A climbing robot's finger grips grooved bars with 14 sprung steel needles. Design the front piece in which they slide; it is fixed to a nylon finger.

Datum: the finger's seat, z = 0, on its centre line; z toward the bar.
- Needles: 0.93 mm in diameter, points at z = 9. Rows at x = 16.5 and 22.5 have three needles; rows at x = 19.5 and 25.5 have four. In each row they are 7 mm apart in y, centred on y = 0.
- At least 3 mm of each needle must show.
- The finger's seat runs from x = 7.25 to 28 and is 32 mm wide at the needles. It has pilot holes for 2.2 mm tapping screws at x = 10.7, y = ±6.5.
- Load: 62 N along x at the points, possibly all on one row of three.
- No needle may bear on the nylon.
- Eight a year.

The worst case is one row of three: 20.7 N on each needle, 4 mm out from the guide. With 5 mm of guide, the pressure at the hole's mouth is 20.7 / (0.93 × 5) × (1 + 6 × 6.5 / 5) = 39 MPa. Nylon would creep at that; 7075-T6 won't.

So the guide is a 5 mm block over the needle field, with fourteen 1.0 mm holes. That leaves 0.07 mm of play, enough to slide. They are drilled in the same clamping as the outline is milled, which keeps them parallel and in place.

There is no room for screws between the needles. A tail reaches back to x = 7.5 instead and takes two. It is only 2 mm thick, so the screw heads stay below the gripping face and never touch the bar.

CAD program (CadQuery, mm):

```python
"""Needle guide. The needles slide and bear in its drilled holes, and nowhere on the nylon; z = 0 lies on the finger, and x is the finger's."""

import cadquery as cq

CELL_X = (14, 28)
CELL_DEEP = 32
NEEDLE_GUIDE = 1
NOSE_THICK, NOSE_TAIL, NOSE_SCREW, NOSE_HOLE = 5, (7.5, 11, 2), (10.7, 6.5), 2.4  # the needles' metal guide; its tail's end, half width and thickness
NEEDLE_ROWS, NEEDLE_PITCH = ((16.5, 3), (19.5, 4), (22.5, 3), (25.5, 4)), 7  # place and count
NEEDLES = [(x, NEEDLE_PITCH * (k - (count - 1) / 2)) for x, count in NEEDLE_ROWS for k in range(count)]


def both_sides(corners):
    """Corners on one side of the x axis, followed by their mirror images."""
    return [*corners, *((x, -y) for x, y in reversed(corners))]


(near, far), (end, half, thick) = CELL_X, NOSE_TAIL

step = (
    cq.Workplane("XY")
    .box(near - end, 2 * CELL_DEEP, NOSE_THICK - thick, centered=(False, True, False))
    .translate((end, 0, thick))
)

guide = (
    cq.Workplane("XY")
    .polyline(both_sides([(end, half), (near, CELL_DEEP / 2), (far, CELL_DEEP / 2)]))
    .close()
    .extrude(NOSE_THICK)
    .edges("|Z and (not >X)")
    .fillet(2)
    .edges("|Z and >X")
    .fillet(1.5)
    .cut(step)
    .faces(">Z")
    .workplane(origin=(0, 0, NOSE_THICK))
    .pushPoints(NEEDLES)
    .hole(NEEDLE_GUIDE)
    .pushPoints(both_sides([NOSE_SCREW]))
    .hole(NOSE_HOLE)
)

result = guide
```
